Seal for a quarter-turn air cock on a glove worn in training.

- Sits between a fixed bore of 6.8 mm and a turning stem of 4.6 mm. The space is 7 mm tall, from z = −3.5 to 3.5, with z = 0 on the air axis.
- Air ports of 2 mm cross the bore and the stem at z = 0, along x.
- Two ribs in the bore, 1.2 mm wide and 0.4 mm high, run from the floor up to z = 0, square to the ports.
- The stem turns 90° by hand. The seal must not turn with it.
- Must seal +125 kPa and −82 kPa, open or shut, and its friction must keep the handle where the user leaves it. About 35 N mm is comfortable.
- Assembled with grease. 150,000 a year.

One soft sleeve can do both jobs, sealing and holding the setting, if it is squeezed by the right amount. It is moulded in TPE of 85 Shore A.

The gap between bore and stem is 1.1 mm. A wall of 1.35 mm is squeezed by 18.5%. Rubber keeps its volume, so it needs somewhere to go: at 4.8 mm long the squeezed sleeve fills 83% of the space, with about 0.6 mm left free at each end. A sleeve that filled the full 7 mm would have no room to spread and would jam the stem.

Two notches, 1.3 mm wide and 0.5 mm deep, run from the lower end up to z = 0. They take the ribs, which stop rotation, and their upper ends rest on the ribs. This sets the 2 mm cross hole level with the ports, and the squeezed sleeve grows equally up and down from there.

The part in CadQuery (millimetres):

```python
"""Cock liner."""

import cadquery as cq

AIR_BORE = 2
BARREL_R = 4.5
BORE_R = 3.4
GLAND_L = 7
BORE_FLOOR = -GLAND_L / 2
LINER_L, LINER_T, LINER_KEY = 4.8, 1.35, (1.2, 0.4)  # squeezed by 18%, the liner fills 83% of its gland and holds the plug with 35 N mm


def liner_keys(play=0):
    """Two ribs in the bore. They end level with the ports, so that the squeezed liner grows both ways from there."""
    width, height = LINER_KEY[0] + play, LINER_KEY[1]
    return (
        cq.Workplane("XY", origin=(0, 0, BORE_FLOOR))
        .pushPoints([(0, side * BORE_R) for side in (-1, 1)])
        .rect(width, 2 * height)
        .extrude(-BORE_FLOOR)
    )


LINER_R = BORE_R + 0.1


def make_cock_liner():
    liner = cq.Workplane("XY").circle(LINER_R).circle(LINER_R - LINER_T).extrude(LINER_L / 2, both=True)
    port = cq.Workplane("YZ").circle(AIR_BORE / 2).extrude(BARREL_R, both=True)
    return liner.cut(liner_keys(0.1)).cut(port)


result = make_cock_liner()
```
